To teach a spraying robot, a person takes hold of its gun and leads it through the job. This part is what the hand holds.

Datum: the flat underside of the gun's holder, midway between two M5 threads that are 40 mm apart along the gun.
- The part hangs below, with a 2 mm lid between. The holder reaches 13 mm to the arm's side of the datum and 17 mm to the other.
- Within reach of the fingers: a 12 mm trigger button, 14 mm deep; a 16 mm enabling switch for the thumb and a 16 mm stop button, each 21 mm deep; and a 12 mm cable socket.
- All are held by nuts 3 mm thick behind the wall. The socket's thread is 6 mm long.
- The hand pushes with up to 100 N in any direction.
- Gloves, glaze and rinse water. 30 a year.

A box for the switches and a handle for the hand, both hollow and in one piece, would need a costly mould with cores. At 30 a year I print it in PA12, and the powder comes out through the open top.

The head is 54 x 76 x 28 mm. The trigger is in its front, the enabling switch and cable socket in its rear, and the stop on the outer side. The walls are 3 mm, because the socket's 6 mm thread must also hold a 3 mm nut.

The handle is 48 x 24 mm in section and 133 mm long, with rounded corners, and leans 12 mm forward.

The side near the arm is solid for 19 mm and takes both screws. A push of 100 N at mid-handle, 97 mm below the holder, makes 9.7 N m. On a lever of 10 mm that pulls each screw with about 490 N, or 10 MPa under its head. The heads sit in deep holes, with 8 mm of nylon above them.

A dry lid wouldn't keep rinse water out of the head: the screws press it down only at the arm's side, 66 mm from its far edge. Water that creeps in stays in the closed handle, and runs to the tags of the trigger, enabling switch and stop when the gun tilts. So I bed the lid in an unbroken bead of polyurethane sealant, 3 mm wide, all round the opening. At the arm's side the bead runs in the 6 mm between the opening and the screw holes, because water can climb those from below. The lid is held down flat until the sealant sets. To change a switch, the bead is cut and a new one laid. Silicone won't do: the robot also sprays paint, and traces of silicone leave craters in it.

The model, in build123d:

```python
"""Grip. The brief's datum is at (0, 39, -25); x points forward along the gun, y away from the arm, z up."""

from build123d import *

UP = (0, 0, 1)
DOWN = (0, 0, -1)
FRONT = (1, 0, 0)
REAR = (-1, 0, 0)
FAR = (0, 1, 0)
SUNK = (Align.CENTER, Align.CENTER, Align.MAX)
CLEAR = {3: 3.4, 4: 4.5, 5: 5.5, 6: 6.6, 8: 9, 10: 11}
BUTTON_HEAD = {3: 5.7, 4: 7.6, 5: 9.5, 6: 10.5, 8: 14}


def level(points, z):
    return [(p[0], p[1], z) for p in points]


PANEL_T = 3
PANEL_PLAY = 0.3
HOLDER_Y = (26, 56)
GUN = 50
GRIP_Y, GRIP_HEAD, GRIP_L, GRIP_SECTION, GRIP_RAKE, GRIP_SCREWS, GRIP_LID_T = 69, (54, 76, 28), 133, (48, 24), 12, [(-20, 39), (20, 39)], 2


def at(origin, axis=UP, x_dir=None):
    """A place whose own z points along axis."""
    return Location(Plane(origin, x_dir=x_dir, z_dir=axis))


def block(xs, ys, zs, mode=Mode.ADD):
    with Locations((sum(xs) / 2, sum(ys) / 2, sum(zs) / 2)):
        Box(abs(xs[1] - xs[0]), abs(ys[1] - ys[0]), abs(zs[1] - zs[0]), mode=mode)


def drill(points, out, d, depth):
    """Holes from points on the face that looks toward out."""
    with Locations(*[at(p, out) for p in points]):
        Cylinder(d / 2, depth, align=SUNK, mode=Mode.SUBTRACT)


GRIP_TOP, GRIP_NEAR, GRIP_SCREW_Z = -GUN / 2 - GRIP_LID_T, HOLDER_Y[0] + 3, -GUN / 2 - 10
BUTTON_Z = GRIP_TOP - 13.5
BUTTON_D = 12
SAFETY_D = 16
TRIGGER_AT, ENABLE_AT = (GRIP_HEAD[0] / 2, GRIP_Y, BUTTON_Z), (-GRIP_HEAD[0] / 2, GRIP_Y - 4, BUTTON_Z)
GRIP_STOP_AT, GRIP_SOCKET = (8, GRIP_NEAR + GRIP_HEAD[1], BUTTON_Z), (-GRIP_HEAD[0] / 2, GRIP_Y + 22, BUTTON_Z)

(length, width, height), wall = GRIP_HEAD, PANEL_T
near, neck = GRIP_NEAR, GRIP_TOP - height
with BuildPart() as grip:
    block((-length / 2, length / 2), (near, near + width), (neck, GRIP_TOP))
    for inset, mode in ((0, Mode.ADD), (wall, Mode.SUBTRACT)):
        for x, z in ((0, neck + inset), (GRIP_RAKE, neck - GRIP_L + inset)):
            with BuildSketch(Plane((x, GRIP_Y, z))):
                RectangleRounded(GRIP_SECTION[0] - 2 * inset, GRIP_SECTION[1] - 2 * inset, 9 - inset)
        loft(mode=mode)
    # The lid is bedded in polyurethane sealant all round this opening, inside the screw holes.
    block((wall - length / 2, length / 2 - wall), (near + 19, near + width - wall), (neck + wall, GRIP_TOP), Mode.SUBTRACT)
    drill(level(GRIP_SCREWS, neck), DOWN, CLEAR[5], height)
    drill(level(GRIP_SCREWS, neck), DOWN, BUTTON_HEAD[5] + 1, GRIP_SCREW_Z - neck)
    for point, out, d in ((TRIGGER_AT, FRONT, BUTTON_D), (ENABLE_AT, REAR, SAFETY_D), (GRIP_STOP_AT, FAR, SAFETY_D), (GRIP_SOCKET, REAR, 12)):
        drill([point], out, d + PANEL_PLAY, wall)

result = grip.part
```
